Design the lower cover of a waterproof servo, 100,000 a year. Measured up from the base, it meets the case at 6.7 mm on a 40 x 20.3 mm outline, and can locate in the case's 37.4 x 17.6 mm mouth, which has posts of 1.9 mm radius round its screws and a seal lying just outside it. Four 1.7 mm screws with 4 mm heads, 1.3 mm high, enter from below at x = ±17, y = ±7.1; their heads bear at 2.8 mm, each against a rubber ring of 0.6 mm cord and 2.9 mm outside. A board 17.3 mm wide needs support along its edges at 8 mm, motor wires hang down to 2 mm, and a rubber grommet 3.4 mm wide brings the lead through the wall at x = 20, y = 0, from 1.5 mm up to the joint.

A shallow tray with a straight pull suits moulding, and glass-filled nylon stands up to the screw heads. The floor is 1.5 mm thick, which leaves 0.5 mm under the lowest wires.

A lip enters the case's mouth with 0.05 mm of play a side. It does three jobs: it locates the cover, backs the seal from inside, and ends at 8 mm, where the board's edges rest on it. It is cut away at the corners for the posts.

Each screw head sinks into a 4.3 mm counterbore. Above that, a recess 3.15 mm wide and 0.47 mm deep squeezes the 0.6 mm ring by about a fifth, while the head's rim bears on plastic and sets the clamping. Corner blocks give the heads solid material.

The grommet's notch is 3 mm wide at the floor, so it grips 3.4 mm of rubber. It is open at the top and flares by 20 degrees through the lip, so the cover slides over a grommet that is already on its lead.

CAD program (build123d, mm):

```python
"""Bottom cover."""

from build123d import *

CASE_L, CASE_W, CASE_R = 40, 20.3, 1.4  # at the seam
DRAFT = 0.5
SEAM_Z = 6.7
FLOOR = 1.5
INSIDE_R = 0.3
SPIGOT_L, SPIGOT_W, SPIGOT_R = 37.4, 17.6, 1.4  # the case's mouth
SCREW_X = 17
SCREW_Y = 7.1
CORNERS = [(sx * SCREW_X, sy * SCREW_Y) for sx in (1, -1) for sy in (1, -1)]
POST_R = 1.9  # corner posts round the case screws
PLAY = 0.1
STEP_H, STEP_R, STEP_EDGE, FOOT_EDGE = 0.8, 2.4, 0.3, 0.3  # the steps at its corners
LIP_Z, LIP_T, LIP_LEAD = 8, 0.85, 0.3
SHANK_HOLE, HEAD_SINK_D, HEAD_SINK_Z, HEAD_BLOCK_R, HEAD_BLOCK_Z = 1.95, 4.3, 2.8, 3.2, 3.8
RING_RECESS_D, RING_RECESS_H = 3.15, 0.47  # squeezes each screw's ring by a fifth, while the head bears on plastic
NOTCH_W = 3
NOTCH_LEAD = 20  # degrees, where the notch passes the lip
UP = (Align.CENTER, Align.CENTER, Align.MIN)
DOWN = (Align.CENTER, Align.CENTER, Align.MAX)


def level(z):
    return Plane.XY.offset(z)


def case_outline(z, inset=0):
    with BuildSketch(level(z)) as outline:
        RectangleRounded(CASE_L - 2 * inset, CASE_W - 2 * inset, CASE_R)
    return outline.sketch


def spigot_outline(z, grow=0):
    with BuildSketch(level(z)) as outline:
        RectangleRounded(SPIGOT_L + 2 * grow, SPIGOT_W + 2 * grow, SPIGOT_R + grow)
    return outline.sketch


def corner_blocks(z, radius):
    """A block in each corner, rounded about the case screw."""
    reach = 10
    with BuildSketch(level(z)) as blocks:
        with GridLocations(2 * (SCREW_X - radius) + reach, 2 * (SCREW_Y - radius) + reach, 2, 2):
            RectangleRounded(reach, reach, radius)
    return blocks.sketch


with BuildPart() as cover:
    extrude(case_outline(SEAM_Z), STEP_H - SEAM_Z, taper=DRAFT)
    fillet(cover.faces().sort_by(Axis.Z)[0].edges(), STEP_EDGE)
    with BuildPart() as foot:
        extrude(case_outline(SEAM_Z), -SEAM_Z, taper=DRAFT)
        extrude(corner_blocks(0, STEP_R), SEAM_Z, mode=Mode.SUBTRACT)
        fillet(foot.faces().sort_by(Axis.Z)[0].edges(), FOOT_EDGE)
    # the lip that enters the case's mouth, inside the seal
    extrude(spigot_outline(SEAM_Z, -PLAY / 2), LIP_Z - SEAM_Z)
    chamfer(cover.edges().group_by(Axis.Z)[-1], LIP_LEAD)
    extrude(corner_blocks(SEAM_Z, POST_R + PLAY), LIP_Z - SEAM_Z, mode=Mode.SUBTRACT)
    with BuildPart(mode=Mode.SUBTRACT) as room:
        extrude(spigot_outline(LIP_Z, -LIP_T), FLOOR - LIP_Z, taper=DRAFT)
        fillet(room.edges().group_by(Axis.Z)[0], INSIDE_R)
        extrude(corner_blocks(SEAM_Z, POST_R), FLOOR - SEAM_Z, taper=-DRAFT, mode=Mode.SUBTRACT)
        extrude(corner_blocks(FLOOR, HEAD_BLOCK_R), HEAD_BLOCK_Z - FLOOR, mode=Mode.SUBTRACT)
    # screw holes, sunk for the heads and their rings
    with BuildSketch(level(SEAM_Z)):
        with Locations(CORNERS):
            Circle(SHANK_HOLE / 2)
    extrude(amount=-SEAM_Z, taper=DRAFT, mode=Mode.SUBTRACT)
    with Locations([(x, y, HEAD_SINK_Z) for x, y in CORNERS]):
        Cylinder(HEAD_SINK_D / 2, HEAD_SINK_Z, align=DOWN, mode=Mode.SUBTRACT)
        Cylinder(RING_RECESS_D / 2, RING_RECESS_H, align=UP, mode=Mode.SUBTRACT)
    # notch for the grommet
    with BuildSketch(level(FLOOR)):
        with Locations((SPIGOT_L / 2, 0)):
            Rectangle(4, NOTCH_W)
    extrude(amount=LIP_Z, taper=-DRAFT, mode=Mode.SUBTRACT)
    with BuildSketch(level(SEAM_Z)):
        with Locations((SPIGOT_L / 2, 0)):
            Rectangle(4, NOTCH_W + 2 * PLAY)
    extrude(amount=LIP_Z - SEAM_Z, taper=-NOTCH_LEAD, mode=Mode.SUBTRACT)

result = cover.part
```
